- Lower long member of a welded machine base, used at front and rear. It carries the base on its feet. 200 a year.
- Datum: middle of its length, on its underside.
- Corner posts, 60 mm square, face it at ±840 mm.
- Uprights, 60 mm square, stand on it at 0 and ±720. Cross members of the same section meet its inner side at 0 and ±450.
- Levelling feet with M16 stems, which rise up to 40 mm above the underside: at 0 and ±825 on the rear one, at 0 only on the front one. Each stem turns in an M16 nut welded to the underside.
- Castors under it at ±745, each held by four M6 screws, 44 mm apart along it and 34 mm across.
- Load: 3650 N on each rail, a third of it through each upright. On an uneven floor the middle foot may hang free.
- Indoors.

The neighbours are 60 mm square and the foot stems need room above the underside, so a hollow section suits. I take 60 × 60 × 3 tube in S235, which welds readily, and saw it to 1680 mm to fit between the corner posts.

The worst case is the middle foot off the floor, with 1217 N on each upright and the rail held at ±825 mm. That is 1825 × 0.825 − 1217 × 0.72 = 630 N m, or about 66 MPa at the section weakened by the foot's hole. S235 yields at 235 MPa.

Holes of 18 mm in the lower wall let the M16 stems rise inside. I cut all three in every rail, so that one piece serves front and rear. A 3 mm wall holds only three turns of M6, so the castor holes are 9 mm, for rivet nuts.

CAD program (CadQuery, mm):

```python
"""Bottom rail. The origin is at the middle of the tube's axis, 30 mm above the underside."""

import cadquery as cq


def pair(a, about=0):
    """Two places, a to each side."""
    return (about - a, about + a)


def row(count, pitch, about=0):
    """Evenly spaced places."""
    return tuple(about + pitch * (k - (count - 1) / 2) for k in range(count))


RIVET_HOLE = {5: 7, 6: 9}
WIDTH = 1800
TUBE, TUBE_WALL, TUBE_R = 60, 3, 4.5  # frame
REAR_FEET_X = row(3, 825)
CASTOR_X = 745
CASTOR_HOLES = (pair(22), pair(17))


def box_tube(length):
    bore = TUBE - 2 * TUBE_WALL
    inside = cq.Workplane("XY").box(length, bore, bore).edges("|X").fillet(TUBE_R - TUBE_WALL)
    return cq.Workplane("XY").box(length, TUBE, TUBE).edges("|X").fillet(TUBE_R).cut(inside)


def holes(points, d, depth):
    """Cutters that go up from the underside."""
    return cq.Workplane("XY", origin=(0, 0, -TUBE / 2)).pushPoints(points).circle(d / 2).extrude(depth)


feet = [(x, 0) for x in REAR_FEET_X]
castors = [(x + dx, y) for x in pair(CASTOR_X) for dx in CASTOR_HOLES[0] for y in CASTOR_HOLES[1]]

rail = (
    box_tube(WIDTH - 2 * TUBE)
    .cut(holes(feet, 18, TUBE_WALL))
    .cut(holes(castors, RIVET_HOLE[6], TUBE_WALL))
)

result = rail
```
